Two large side covers close a robot's shoulder, and dust gets in under their rims. I want a seal for that joint: two per robot, 100 a year.

The rim is a teardrop: a 112 mm radius round the datum, an 88 mm radius centred 115 mm away, and straight tangents between them. The cover's wall at the rim is 5 mm thick, measured inward. When the cover is screwed down, its rim stands 1.4 mm off a flat metal face; standoffs set that gap, so the seal must not push the cover up. The left and right covers are mirror images.

The joint doesn't move. The covers come off for service several times a year and the seal should stay behind. It shouldn't show from outside.

The gap is fixed by standoffs and cast covers vary a little, so the seal has to be soft. I choose 2 mm foam, squeezed to 1.4 mm, or 30%. It follows an uneven rim and hardly pushes on the cover.

It is a closed teardrop ring under the rim, 4.7 mm wide. The outer edge lies 0.3 mm inside the cover's, so the cover hides it from the front, and the inner edge ends with the wall. Seen edge-on, the foam still shows as a line in the 1.4 mm gap, so it must be ordered in black, to look like a shadow. One piece without joints leaves no corner for dust to enter.

The foam is self-adhesive on one side and sticks to the flat metal face, so it stays there when the cover comes off. The teardrop is symmetric about its long axis, so the same ring fits left and right. It is laser cut from sheet, which needs no cutting die for 100 pieces a year.

The part in build123d (millimetres):

```python
"""Shoulder gasket."""

import math
from collections import namedtuple
from build123d import *

def ring(pcd, count, start=0.0, centre=(0, 0)):
    turns = [math.radians(start + 360 * k / count) for k in range(count)]
    return [(centre[0] + pcd / 2 * math.cos(t), centre[1] + pcd / 2 * math.sin(t)) for t in turns]


def polar(r, angle, centre=(0, 0)):
    return ring(2 * r, 1, angle, centre)[0]


CHEEK_R, LOBE_R, LOBE_SPAN, LOBE_ANGLE = 112, 88, 115, -60
COVER_WALL = 5
FOAM = 2
Cover = namedtuple("Cover", "big small span angle height edge across along boss backed", defaults=[()])
SHOULDER_COVER = Cover(CHEEK_R, LOBE_R, LOBE_SPAN, LOBE_ANGLE, 92, 12, 900, 1500, 72)


def slab(sketch, z0, z1, taper=0, mode=Mode.ADD, plane=Plane.XY):
    """The sketch, drawn out from z0 to z1."""
    extrude(plane.offset(z0).location * sketch, amount=abs(z1 - z0), dir=plane.z_dir * math.copysign(1, z1 - z0), taper=taper, mode=mode)


def teardrop(big, small, length, angle, at=(0, 0)):
    lean, tip = math.degrees(math.acos((big - small) / length)), polar(length, angle, at)
    a, b = polar(big, angle + lean, at), polar(big, angle - lean, at)
    c, d = polar(small, angle - lean, tip), polar(small, angle + lean, tip)
    with BuildSketch() as outline:
        with BuildLine():
            ThreePointArc(a, polar(big, angle + 180, at), b)
            Line(b, c)
            ThreePointArc(c, polar(small, angle, tip), d)
            Line(d, a)
        make_face()
    return outline.sketch


cover = SHOULDER_COVER

with BuildPart() as foam:
    slab(teardrop(cover.big - 0.3, cover.small - 0.3, cover.span, -90), 0, FOAM)
    slab(teardrop(cover.big - COVER_WALL, cover.small - COVER_WALL, cover.span, -90), 0, FOAM, mode=Mode.SUBTRACT)

result = foam.part
```
